Inside each wheel of a six-wheeled rover, a fixed member joins the axle stub to the nose that carries the outer wheel bearing; six are needed a year. Measured from its inner end, the stub's 74.35 mm spigot fills 0 to 60 mm and has four M5 threads round it at 10 and four at 50; the nose's spigot, also 74.35, starts at 455, has four M6 threads at 462.5, and its 80 mm shoulder stands at 469, all threads being at 45 degrees to the vertical. A gearbox of 72 mm lies inside from 330 to 455, a battery plate with a bore of 80.6 must slide over the outside, and two 3.5 mm battery leads enter from above at 148. The bearing puts up to 1.4 kN across it at 503, and the wheel brake twists it with 150 N m.

The gearbox and the battery plate leave a ring between 72 and 80.6 mm, so I take drawn tube of 80 × 74, in 6061-T6, sawn to 469.

- **Seats:** drawn bores aren't accurate enough to centre a bearing, so both ends are honed to 74.4. That leaves 0.05 on the spigots. The inner seat runs 2 mm past the stub.
- **Bending:** just beyond the stub, 1.4 kN × 441 mm = 617 N m gives 49 MPa in the 2.8 mm wall.
- **Lead hole:** one 12 mm hole at 148 takes a grommet for both leads. Bending there is 37 MPa; the hole's edge triples it to about 110, against a yield near 270.
- **Torque:** it passes through the screws in shear, so their holes are close, 5.2 for M5 and 6.2 for M6. At the nose, 150 N m over four screws, sheared at the spigot's face 37.2 mm from the axis, is 1010 N each.

All holes are drilled in one jig, which keeps both ends in line.

The part in OpenSCAD (millimetres):

```openscad
// Spindle tube. z runs outward along the axle and y up; the inner end, the brief's zero, is at z = 80.

$fn = 192;
eps = 0.01;

SPIGOT_Z = [80, 140];
TUBE_D = 80;
TUBE_BORE = 74;
SPINDLE_END = 549;
TUBE_SEAT = TUBE_BORE + 0.4;
GEARBOX_Z = 535;
LEAD_HOLE_Z = 228;
SPINDLE_GROMMET_HOLE = 12;
TUBE_SCREWS_Z = [for (s = [-20, 20]) (SPIGOT_Z[0] + SPIGOT_Z[1]) / 2 + s];
NOSE_SCREWS_Z = SPINDLE_END - 6.5;

// Round bar from z0 to z1.
module rod(d, z0, z1) {
    translate([0, 0, min(z0, z1)])
        cylinder(d = d, h = abs(z1 - z0));
}

module drilled(d, depth) {
    rod(d, 1, -depth);
}

// Places around the tube, facing outward.
module around(pcd, count, z, start = 0) {
    for (k = [0 : count - 1])
        rotate([0, 0, start + k * 360 / count])
            translate([pcd / 2, 0, z])
                rotate([0, 90, 0])
                    children();
}

difference() {
    rod(TUBE_D, SPIGOT_Z[0], SPINDLE_END);
    rod(TUBE_BORE, SPIGOT_Z[0] - eps, SPINDLE_END + eps);
    rod(TUBE_SEAT, SPIGOT_Z[0] - eps, SPIGOT_Z[1] + 2);
    rod(TUBE_SEAT, GEARBOX_Z - 2, SPINDLE_END + eps);

    // close: these screws carry the torque in shear
    for (z = TUBE_SCREWS_Z)
        around(TUBE_D, 4, z, 45)
            drilled(5.2, 5);

    around(TUBE_D, 4, NOSE_SCREWS_Z, 45)
        drilled(6.2, 5);

    translate([0, TUBE_D / 2, LEAD_HOLE_Z])
        rotate([-90, 0, 0])
            drilled(SPINDLE_GROMMET_HOLE, 10);
}
```
